- Job: carry the alternating flux of a 100 kHz power transformer, as one of two E-shaped halves that meet face to face around a wound bobbin.
- Datum: the centre of the back, with the post axis square to it.
- Second half: same outline, 48 mm long and 21 mm deep; its post and two legs meet ours in one plane, flat within 0.01 mm and 21 ±0.2 mm from the back.
- Bobbin, on the post axis: bore 18.6 mm, round flanges 36.8 mm across, reaching 14.5 mm back from the joint plane. It must slide on freely.
- Leads leave through both long sides and must not be scraped.
- Flux section: at least 220 mm² everywhere.
- Load: clips press on the back with up to 60 N.
- Indoors, at up to 100 °C.
- Allow for 1% scatter in made size and 0.1 mm of bow.
- 500,000 a year.

Low loss at 100 kHz points to manganese-zinc ferrite. I press it dry along the post and fire it, so all walls run straight and nothing is undercut.

An 18 mm post grows to 18.18 mm at worst and still enters the 18.6 mm bore. The 37.7 mm window circle shrinks to 37.32 mm and clears the flanges. A 6 mm base leaves a 15 mm window for the bobbin's 14.5 mm.

Flat legs outside that circle would total only 216 mm². Hollowing them on the circle, with short flats 34.4 mm apart at the tips, gives 248 mm², close to the post's 254 and the base's 249.

Edges beside the leads are rounded to 1.8 mm. Root fillets stay at 0.5 mm to clear the bobbin's ends. The back is plain, since a groove would thin the base. Post and legs end level and sharp-edged, so one grinding pass makes all three contact faces.

The model, in build123d:

```python
"""Core half."""

from build123d import *

LENGTH = 48
DEPTH = 21
HEIGHT = 21  # to the ground faces, which meet a second ER 48/21/21 half
BASE_H = 6  # leaves an ER 48/21/21 bobbin 30 between the bases of a pair
POST_D = 18  # goes into the bore of an ER 48 bobbin
WINDOW_D = 37.7  # goes round the flanges of an ER 48 bobbin
MOUTH_W = 34.4  # between the flats at the tips of the legs
CORNER_R = 1
MOUTH_R = 1.8  # down the leg tips and along the base, where the winding passes
BLEND_R = 1  # between a leg's arc and its flats
ROOT_R = 0.5
height = HEIGHT

with BuildPart() as core:
    # Block with a plain flat back, without clip grooves
    with BuildSketch():
        RectangleRounded(LENGTH, DEPTH, CORNER_R)
    extrude(amount=height)

    # Winding window, open to both sides
    with BuildSketch(Plane.XY.offset(BASE_H)) as window:
        Circle(WINDOW_D / 2)
        Rectangle(MOUTH_W, LENGTH)
        fillet(window.vertices().filter_by_position(Axis.Y, -DEPTH / 2, DEPTH / 2), BLEND_R)
    extrude(amount=height, mode=Mode.SUBTRACT)

    # Fillets at the roots of the legs
    floor = core.faces().filter_by(Plane.XY).sort_by(Axis.Z)[1]
    fillet(floor.edges().filter_by(Axis.X, reverse=True), ROOT_R)

    # Rounded rims of both mouths
    rims = core.faces().filter_by(Plane.XZ).edges()
    rims = rims.filter_by_position(Axis.X, -WINDOW_D / 2, WINDOW_D / 2)
    fillet(rims.filter_by_position(Axis.Z, BASE_H / 2, height), MOUTH_R)

    # Centre post, level with the legs (no air gap), and the fillet at its root
    with BuildSketch():
        Circle(POST_D / 2)
    extrude(amount=height)
    fillet(core.edges(Select.NEW).filter_by_position(Axis.Z, BASE_H / 2, height / 2), ROOT_R)

result = core.part
```
